The lid closes a pool cleaner's open underside and carries its filter bag. Datum: the middle of the body's lower edge, 19 mm above the floor.

- The body's edge is 288 × 185 mm with 22 mm corners and a 3.2 mm wall.
- Two spring hooks, 34 mm wide, reach 2.5 mm under the lid at x = ±144. Their tops are 3.2 mm below the edge, and they need free room to snap in.
- Bag: 255 × 170 mm, with an elastic hem 1 mm thick edged by a 5 mm cord. Two 3 mm wire frames hold it up, with legs at (±121, ±76).
- 18 m³/h enters through the lid, past two flaps on 3 mm hinge pins, 108 mm long.
- Two castors, 22 × 8 mm on 4 × 24 mm pins, and a foam block, 140 × 76 × 12 mm, are to be mounted. The foam's middle is at x = -54, toward the gear motor that it helps to carry.
- Lifted out, it bears 85 N of water and dirt.
- 20,000 a year.

Hung from two hooks 288 mm apart, a flat 2.9 mm ABS plate would sag by about 30 mm under 85 N (5WL³/384EI). A rim 10 mm high near the edge cuts this to about 4 mm, so the rim is structure as well as a seat for the bag.

It stands 5.3 mm inside the body's wall, with a lip 2.5 mm wide at its top. The hem hooks under the lip. The gap left to the wall is 2.8 mm, too narrow for the 5 mm cord.

The brim lies on the hooks 0.3 mm short of the body, so that they can spring under it.

Two ports of 92 × 26 mm let the water in at about 1 m/s. They lie diagonally, with a castor housing beside each, so both halves of the lid are alike but for the foam's bosses. The castors stand 9 mm below the underside. Deep sockets grip the wires, and bosses take the screws of flaps, castors and foam.

Four slides in the mould form the groove under the lip.

The model, in build123d:

```python
"""Lid. z counts from the floor, so the brief's datum is at z = 19."""

from math import radians, tan
from build123d import *

lean, least = 1, 0.55  # degrees of draft: on walls, and on ribs and in bores
small_pilot = 2.8
small_boss = 7.4
body_x = 144
body_y = 92.5
body_z = 19
body_r = 22
body_t = 3.2
rim_gap, rim_z, rim_t, rim_lip = 5.3, 28.7, 2, 2.5
brim_room = 0.3  # the lid lies on the tabs' hooks, and goes this much further in, so that they can spring under it
port_x, port_y, port_size, port_z = 49, 57, (92, 26), 34
flap_pin = 3
flap_bearing = 53.5
castor_x, castor_d, castor_w, castor_pin, castor_pin_l = -24, 22, 8, 4, 24
keeper_offset = 4.8
keeper_l = 9.5
wire_d = 3
wire_x = 121
wire_y = 76
wire_boss_z = 40
lid_float_size = (140, 76, 12)
lid_float_x = -54
lid_float_screw_x = 45
sides = (-1, 1)
halves = (Rot(0, 0, 180), Location())


def side(x):
    """A plane on the +x side: across it y, up z."""
    return Plane.YZ.offset(x)


def front(y):
    """A plane on the -y end: across it x, up z."""
    return Plane.XZ.offset(y)


def level(z):
    return Plane.XY.offset(z)


def both(*points):
    """The points, and their mirror images across the first axis' zero."""
    return [(s * u, v) for u, v in points for s in (-1, 1)]


def peg(d, length, draft=lean):
    """A drafted pin or hole that stands on z = 0 with diameter d. A negative length hangs down, a negative draft widens."""
    cone = Solid.make_cone(d / 2, d / 2 - abs(length) * tan(radians(draft)), abs(length)) if draft else Solid.make_cylinder(d / 2, abs(length))
    return cone if length > 0 else Rot(180, 0, 0) * cone


def pilot(depth, d=small_pilot):
    """The cored hole in which a screw forms its thread."""
    return peg(d + 0.1, depth, least)


def pad(size, r, length, draft=lean):
    """Like peg, with a rounded oblong for its foot."""
    less = abs(length) * tan(radians(draft))
    with BuildPart() as block:
        for z, inset in ((0, 0), (length, less)):
            with BuildSketch(level(z)):
                if r:
                    RectangleRounded(size[0] - 2 * inset, size[1] - 2 * inset, max(r - inset, 0.2))
                else:
                    Rectangle(size[0] - 2 * inset, size[1] - 2 * inset)
        loft(ruled=True)
    return block.part


def put(shape, on, *points, mode=Mode.ADD):
    """Adds the shape to the piece that is being built, at each point of a plane."""
    add([on.location * Pos(*p) * shape for p in points or [(0, 0)]], mode=mode)


def cut(shape, on, *points):
    put(shape, on, *points, mode=Mode.SUBTRACT)


lid_z, brim_z = body_z - body_t, body_z - brim_room
hinge_y, hinge_z = port_y + port_size[1] / 2 + rim_t + 0.9, port_z + flap_pin / 2 + 0.3
bearing_z = hinge_z + flap_pin / 2 + 0.2
flap_screws = [(port_x + s * flap_bearing, hinge_y - keeper_offset) for s in (-1, 1)]
castor_screws = [(castor_x + s * (castor_pin_l / 2 - 1), port_y + s * (keeper_offset + 0.4)) for s in (-1, 1)]
wire_foot_z = body_z
lid_float_screws = [(lid_float_x + s * lid_float_screw_x, 0) for s in sides]
lid_float_top = body_z + lid_float_size[2] - 0.5


def rim_section(offset):
    """Size and corner radius of an outline that far outside the lid's rim, which follows the body's wall."""
    inset = body_t + rim_gap - offset
    return (2 * (body_x - inset), 2 * (body_y - inset)), body_r - inset


def lid_hollows():
    """What one half of the lid has open from below: a port, and a castor's housing."""
    under = level(lid_z)
    with BuildPart() as hollows:
        put(pad([s + 0.6 for s in port_size], 1.5, port_z - lid_z), under, (port_x, port_y))
        put(pad((castor_w + 1.6, castor_d + 3.6), 1, castor_d / 2 + 3.6), under, (castor_x, port_y))
        put(pad((castor_pin_l + 0.5, castor_pin + 0.2), 0, castor_pin + 0.1, 0.5), under, (castor_x, port_y))
        put(pilot(keeper_l + 1), under, *castor_screws)
    return hollows.part


floor, (rim_x, rim_y) = level(body_z), (s / 2 for s in rim_section(0)[0])
spacer = pad((2.4, 5), 0.8, rim_gap - 0.3, 2)  # centres the lid in the body
with BuildPart() as half:
    put(pad([s + 2 * rim_t + 0.5 for s in port_size], 3, port_z - body_z), floor, (port_x, port_y))
    put(peg(small_boss, bearing_z - body_z, least), floor, *flap_screws)
    put(pad((3.8, 7), 0, bearing_z - body_z, least), floor, *((port_x + s * flap_bearing, hinge_y) for s in sides))
    put(pad((castor_w + 8, castor_d + 8), 3, castor_d / 2 + 2.6), floor, (castor_x, port_y))
    put(pad((castor_pin_l + 4.5, castor_pin + 4.2), 1, castor_pin - 1), floor, (castor_x, port_y))
    put(peg(small_boss, keeper_l + 0.5), floor, *castor_screws)
    put(peg(small_boss, wire_boss_z - body_z, least), floor, *both((wire_x, wire_y)))
    put(spacer, side(rim_x), *both((port_y, body_z)))
    put(spacer, front(rim_y), *both((2 * port_x, body_z)))
with BuildPart() as hollows:
    add(lid_hollows())
    put(pilot(body_z - 0.8 - bearing_z), level(bearing_z), *flap_screws)
    put(pad((2 * flap_bearing + 1.6, flap_pin + 0.4), 0, 5, -0.5), level(hinge_z - flap_pin / 2 - 0.1), (port_x, hinge_y))
    put(peg(wire_d - 0.05, 4, 0), level(wire_foot_z), *both((wire_x, wire_y)))
    put(peg(wire_d, wire_boss_z - wire_foot_z, -least), level(wire_foot_z + 4), *both((wire_x, wire_y)))
with BuildPart() as lid:
    put(pad((2 * body_x, 2 * body_y), body_r, brim_z - lid_z), level(lid_z))
    put(pad(*rim_section(0), rim_z - brim_z, 0), level(brim_z))
    put(pad(*rim_section(rim_lip), -rim_t, 0), level(rim_z))
    cut(pad(*rim_section(-rim_t - 0.2), rim_z - body_z, -lean), floor)
    put(peg(small_boss, lid_float_top - body_z), floor, *lid_float_screws)
    cut(pilot(-keeper_l - 0.8), level(lid_float_top), *lid_float_screws)
    add([turn * half.part for turn in halves])
    add([turn * hollows.part for turn in halves], mode=Mode.SUBTRACT)

result = lid.part
```
